A drone's 195 g battery slides in from the tail, and one of these on each side keeps it there until the user squeezes both. Taking the battery's mid-plane and mid-height as datum, with x outward, the case is 26.5 mm high and its side wall stands at x 26.1, with an opening 3.0 mm long and 7.2 mm high. The case is two halves, welded together at mid-height after these are put in. Slots in its top and bottom run from x 18.9 to 23.4. The aircraft's catch edges lie 15.0 mm above and 14.3 mm below mid-height and hold anything beyond x 21.9. A spring, 3.6 mm inside, pushes outward from x 9 with 3.5 N at a length of 12 mm, and 2 mm of travel must free the battery. A hard landing makes the battery pull aft with about 6 N. Fingers may be cold or dusty; 60,000 a year.

It has to slide thousands of times without grease, so I mould it in acetal. One piece does three jobs: bolt, stem and button.

The bolt is a bar 32.4 mm high and 2.8 mm thick. Its ends pass through the case's top and bottom and catch the aircraft at both, so the battery isn't held at one edge only. It reaches to x 23.4 and overlaps the catch edges by 1.5 mm. Pressed in by 2 mm, it clears them by 0.5 mm. The 6 N pull, shared by four ends, is slight.

A 7 mm high stem runs through the case's side with 0.1 mm of play and guides the movement. The button outside is 19.6 mm high and 6.6 mm long, enough for a cold fingertip. Its inner face is 2.1 mm from the case, just more than the travel.

A 2.6 mm peg, 2 mm long, keeps the spring on centre.

The model, in OpenSCAD:

```openscad
// Battery latch. x runs outward from the battery's mid-plane, z up from its mid-height,
// and y aft from a point 64.8 mm ahead of the case's tail end.

$fn = 96;
eps = 0.01;

BUTTON_Y = [56.8, 63.4];
BUTTON_HALF = 9.8;
BUTTON_X = [28.2, 30.4];
BUTTON_R = 1.4;
LATCH_Y = [57.5, 60.3];
PEG_X = [21, 23.4];
PEG_HALF = 16.2;
STEM_HALF = 3.5;

module bolt() {
    front = LATCH_Y[0];
    rear = LATCH_Y[1];
    half = [
        [PEG_X[0], PEG_HALF],
        [PEG_X[1], PEG_HALF],
        [PEG_X[1], STEM_HALF],
        [BUTTON_X[0] + 0.5, STEM_HALF]
    ];
    translate([0, rear, 0])
        rotate([90, 0, 0])
            linear_extrude(rear - front)
                polygon(concat(half, [for (i = [len(half) - 1:-1:0]) [half[i][0], -half[i][1]]]));
}

module spring_peg() {
    translate([PEG_X[0] - 2, (LATCH_Y[0] + LATCH_Y[1]) / 2, 0])
        rotate([0, 90, 0])
            cylinder(h = 2 + eps, r = 1.3);
}

// One corner of the button: a slight draft, then a bevel to the outer face.
module button_corner() {
    bevel = 0.8;
    draft_h = BUTTON_X[1] - BUTTON_X[0] - bevel;
    rotate([0, 90, 0]) {
        cylinder(h = draft_h, r1 = BUTTON_R, r2 = BUTTON_R - 0.05);
        translate([0, 0, draft_h])
            cylinder(h = bevel, r1 = BUTTON_R - 0.05, r2 = BUTTON_R - 0.9);
    }
}

module button() {
    hull()
        for (y = [BUTTON_Y[0] + BUTTON_R, BUTTON_Y[1] - BUTTON_R], side = [-1, 1])
            translate([BUTTON_X[0], y, side * (BUTTON_HALF - BUTTON_R)])
                button_corner();
}

module battery_latch() {
    union() {
        bolt();  // the bolt and its stem
        spring_peg();  // the spring's peg
        button();  // the button
    }
}

battery_latch();
```
